Please design the moving contact of a 6 A breaker that must also open 6 kA faults. Datum: its pivot, a 2 mm steel pin; y to the rear, z up, arm level when open.

- Guides on both sides leave a slot 1.8 mm wide.
- A spring, 2.8 mm inside and 4 mm outside, stands on top at y 7, z 2, and pushes down with 10 to 19 N.
- When open, the arm rests on a 2.4 mm post at y 8.5, z -2.7.
- The fixed contact is a flat 4 mm square, centred at y 23.2, z -7.9. The open gap must be at least 4 mm.
- An arc runner's face stands at y 29, and the arc must jump to it.
- A hammer strikes the underside at y 11.4.
- A 0.75 mm² braid is welded to one flank at y 12, z 0.
- A column of the carrier stands above z 4.2 from y 2.4 to 4.6.

Yearly need: 2,000,000.

The arm carries current, takes a weld and must be light to open fast. A flat copper blank does all three: 1.5 mm thick, pierced and blanked, then silver-plated. It leaves 0.15 mm a side in the slot.

The eye is 6.6 mm across round a 2.1 mm bore. Behind it the bar is 3.5 mm high, a section of 5.25 mm², with its underside at z -1.5 to lie on the post. A nub 1.8 mm wide and 1.1 mm high rises at y 7 and centres the spring.

The end drops to z -3, which leaves 4.9 mm to the fixed contact. The arm meets it after about 12 degrees of turn. So the lower rear corner has a 2.5 mm radius, which touches the square near its middle instead of digging in with an edge.

It ends at y 26.5, 2.5 mm from the runner, a short jump for the arc.

The part in FreeCAD (millimetres):

```python
"""Contact arm, drawn flat about its pivot: x and y here are the brief's y and z, and z is the thickness."""

import math

import FreeCAD as App
import Part
from FreeCAD import Vector

PIN_BORE = 2.1
ARM_T = 1.5
ARM_OUTLINE = [(-3.3, -3.3, 3.2), (2.2, -3.3, 2), (4.5, -1.5, 2), (20.5, -1.5, 1.5), (22.5, -3, 2), (26.5, -3, 2.5),
               (26.5, 3.5, 0.8), (24, 3.5, 0.8), (22, 2, 1.5), (7.9, 2, 0.3), (7.9, 3.1, 0.7), (6.1, 3.1, 0.7),
               (6.1, 2, 0.3), (3.6, 2, 1), (2, 3.3, 2), (-3.3, 3.3, 3.2)]


def profile(corners):
    """A polygon from corners (x, y, radius)."""
    points = [Vector(x, y, 0) for x, y, radius in corners]
    arcs = []
    for i, (x, y, radius) in enumerate(corners):
        corner = points[i]
        to_previous = (points[i - 1] - corner).normalize()
        to_next = (points[(i + 1) % len(points)] - corner).normalize()
        half_angle = to_previous.getAngle(to_next) / 2
        setback = radius / math.tan(half_angle)
        bisector = (to_previous + to_next).normalize()
        middle = corner + bisector * (radius / math.sin(half_angle) - radius)
        arcs.append((corner + to_previous * setback, middle, corner + to_next * setback))

    edges = []
    for i, (start, middle, end) in enumerate(arcs):
        edges.append(Part.LineSegment(arcs[i - 1][2], start).toShape())
        edges.append(Part.Arc(start, middle, end).toShape())
    return Part.Face(Part.Wire(edges))


arm = profile(ARM_OUTLINE).extrude(Vector(0, 0, ARM_T))
arm.translate(Vector(0, 0, -ARM_T / 2))
arm = arm.cut(Part.makeCylinder(PIN_BORE / 2, ARM_T + 2, Vector(0, 0, -ARM_T / 2 - 1)))

result = arm
Part.show(result)
```
